- Purpose: takes a servo motor's torque to the large gear of a robot's first axis.
- Measured from the motor's flange face, its shaft is 35 mm across from a shoulder at 10 mm to its end at 70 mm. It has a 10 mm key whose top lies 20.5 mm from the axis, and an M12 thread in the end.
- The gear has 74 teeth of module 3 and 20°. It lies 144 mm to one side, with its teeth from 54 to 82 mm.
- Everything turns in a blind pocket 80 mm across and 91 mm deep.
- Peak torque is 75 N m in both directions, at up to 4,000 rpm, in grease.
- Backlash is 0.32 mm in all, half of it on this part.
- One per robot, 400 robots a year.

With 144 mm between the axes, 2 × 144 / 3 − 74 leaves 22 teeth. The peak torque puts 75 / 0.033 = 2.3 kN on a tooth, or about 2,270 / (28 × 3) × 3 = 81 MPa at its root, with a form factor of 3. Case-hardened 16MnCr5 bears that and resists wear. The teeth are 30 mm wide and overlap the gear by 1 mm at each end.

A long hub carries the teeth out to the gear. It is 54 mm across, less than the root circle of 58.5 mm, so the hob can run out over it.

The hub stands on the shaft's shoulder. Its 35 mm bore ends at 71 mm, 1 mm past the shaft, so a washer under the M12 screw clamps the pinion and not the shaft. A 45 mm recess holds the washer and leaves 6.7 mm of steel under the teeth. The bore is broached for the key and ground after hardening.

The keyway has to suit torque in both directions. The sliding fit D10 would leave at least 0.04 mm of play, so the hub could work to and fro on the 10 mm key and batter it. The keyway therefore has the tight fit P9, 9.949 to 9.985 mm when finished, and is drawn at the middle, 9.967 mm. A stud and nut in the shaft's M12 thread draw the hub on, without blows to the motor.

CAD program (build123d, mm):

```python
"""Swivel pinion."""

import math
from typing import NamedTuple
from build123d import *

ADD, CUT = Mode.ADD, Mode.SUBTRACT
LEAD_IN = 0.5  # chamfer on shaft ends and at the mouths of seats
KEY_FIT = -0.033  # middle of ISO 286 P9 in a hub's keyway, for torque in both directions


def along_z(x=0, y=0):
    return Plane((x, y, 0), x_dir=(1, 0, 0), z_dir=(0, 0, 1))


Z = along_z()


def facing(plane, height, way=1, spot=(0, 0)):
    """The plane at that height and spot, looking up (1) or down (-1)."""
    return Plane(plane.from_local_coords((*spot, height)), x_dir=plane.x_dir, z_dir=plane.z_dir * way)


def polar(radius, angle):
    return radius * math.cos(math.radians(angle)), radius * math.sin(math.radians(angle))


def box(u0, u1, v0, v1, radius=0):
    return [(u0, v0, radius), (u1, v0, radius), (u1, v1, radius), (u0, v1, radius)]


class Turned(NamedTuple):
    """A turned section from start: (diameter, up to z) for each step of the outside and of the bore."""
    start: float
    outside: list
    bore: list = []


class Teeth(NamedTuple):
    """Involute teeth of 20 degrees, from z0 to z1, one of them on +x. backlash: this gear's half of the mesh's."""
    module: float
    count: int
    z0: float
    z1: float
    backlash: float


class Motor(NamedTuple):
    """z = 0 is the flange's face, and the shaft points to +z."""
    square: float
    corner: float
    flange: float
    body: float
    cap: tuple  # diameter, length
    pilot: float
    circle: float
    screw: int
    shaft: tuple  # diameter, shoulder, end
    key: tuple  # width, top from the axis (DIN 6885)
    end_screw: int
    rotor: tuple  # diameter, length


MAIN_MOTOR = Motor(174, 50, 15, 252, (104, 48), 114.3, 200, 12, (35, 10, 70), (10, 20.5), 12, (104, 150))
J1_BACKLASH = 0.32  # of which the pilots' play can take 0.10, growth in hardening 0.10 and run-out 0.07
J1_PINION = Teeth(3, 22, 53, 83, J1_BACKLASH / 2)
SWIVEL_PINION = Turned(10, [(54, J1_PINION.z0), (72, J1_PINION.z1)], [(35, 71), (45, J1_PINION.z1)])


def trace(corners):
    """The lines (a, b) and arcs (a, middle, b) round corners (u, v) or (u, v, radius)."""
    turns = []
    for before, corner, after in zip([corners[-1], *corners], corners, [*corners[1:], corners[0]]):
        at, radius = Vector(*corner[:2]), corner[2] if len(corner) > 2 else 0
        if not radius:
            turns.append((at,))
            continue
        a, b = (Vector(*before[:2]) - at).normalized(), (Vector(*after[:2]) - at).normalized()
        half = math.acos(a.dot(b)) / 2
        turns.append((at + a * radius / math.tan(half), at + (a + b).normalized() * radius * (1 / math.sin(half) - 1), at + b * radius / math.tan(half)))
    runs = []
    for turn, following in zip(turns, [*turns[1:], turns[0]]):
        runs += [turn] * (len(turn) == 3) + [(turn[-1], following[0])] * ((turn[-1] - following[0]).length > 1e-6)
    return runs


def wire_along(runs):
    return Wire([Edge.make_line(*run) if len(run) == 2 else Edge.make_three_point_arc(*run) for run in runs])


def outline(corners):
    return wire_along(trace(corners))


def slab(plane, corners, z0, z1, mode=ADD, edge=0):
    """An outline extruded between two heights; edge rounds both rims."""
    solid = Solid.extrude(Face(outline(corners)), (0, 0, z1 - z0))
    if edge:
        solid = solid.fillet(edge, [e for e in solid.edges() if e.bounding_box().size.Z < 1e-3])
    add(facing(plane, z0) * solid, mode=mode)


def spun(section):
    return Solid.revolve(Plane.XZ * Face(outline(section)), 360, Axis.Z)


def spin(plane, section, mode=ADD):
    """A section of corners (radius, height) revolved about the plane's normal."""
    add(plane * spun(section), mode=mode)


def contour(start, steps, sign, ends=(True, True)):
    """Corners (radius, z) of a stepped outside (sign 1) or bore (-1), with a lead-in on each edge that is seen from an end."""
    corners, sizes = [], [sign * d / 2 for d, _ in steps]
    for k, (d, end) in enumerate(steps):
        r, begin, long = d / 2, steps[k - 1][1] if k else start, end - (steps[k - 1][1] if k else start) > 3 * LEAD_IN
        first, last = (long and free and all(sizes[k] > size + 1.5 * LEAD_IN for size in others) for others, free in zip((sizes[:k], sizes[k + 1:]), ends))
        corners += [(r - sign * LEAD_IN, begin), (r, begin + LEAD_IN)] if first else [(r, begin)]
        corners += [(r, end - LEAD_IN), (r - sign * LEAD_IN, end)] if last else [(r, end)]
    return corners


def contours(t):
    return contour(t.start, t.outside, 1), contour(t.start, t.bore, -1, (True, bool(t.bore) and t.bore[-1][1] == t.outside[-1][1]))


def turn(outside, inside):
    blind = not inside or inside[-1][1] < outside[-1][1]
    axis = [(0, outside[-1][1]), (0, (inside[-1] if inside else outside[0])[1])] * blind
    spin(Z, outside + axis + inside[::-1])


def half_tooth(module, count, backlash, radius):
    """Half the angle, in degrees, that an involute tooth fills at that radius."""
    pressure, pitch = math.radians(20), module * count / 2
    here = math.acos(min(1, pitch * math.cos(pressure) / radius))
    return math.degrees((math.pi * module / 2 - backlash) / (2 * pitch) + math.tan(pressure) - pressure - math.tan(here) + here)


def flank_radii(t, root, tip):
    """Root, foot of the involute, middle and tip."""
    foot = t.module * t.count / 2 * math.cos(math.radians(20))
    foot = foot if foot - root > 0.2 else root
    return root, foot, (foot + tip) / 2, tip


def hob(t):
    pitch = t.module * t.count / 2
    root, foot, _, tip = radii = flank_radii(t, pitch - 1.25 * t.module, pitch + 1.05 * t.module)
    left, right = ([Vector(*polar(r, way * (180 / t.count - half_tooth(t.module, t.count, t.backlash, r)))) for r in radii] for way in (1, -1))
    edges = [Edge.make_three_point_arc(*flank[1:]) for flank in (left, right)] + [Edge.make_line(left[0], right[0])]
    edges += [Edge.make_three_point_arc(left[3], (tip + 0.3, 0), right[3])] + [Edge.make_line(*flank[:2]) for flank in (left, right) if foot > root]
    gap = Solid.extrude(Face(Wire.combine(edges)[0]), (0, 0, t.z1 - t.z0))
    add([Pos(0, 0, t.z0) * Rot(0, 0, (k + 0.5) * 360 / t.count) * gap for k in range(t.count)], mode=CUT)


def keyway(motor, z0, z1):
    half = (motor.key[0] + KEY_FIT) / 2
    slab(Z, box(0, motor.key[1] + 0.3, -half, half), z0, z1, CUT)


with BuildPart() as pinion:
    turn(*contours(SWIVEL_PINION))
    keyway(MAIN_MOTOR, SWIVEL_PINION.start, J1_PINION.z1)
    hob(J1_PINION)

result = pinion.part
```
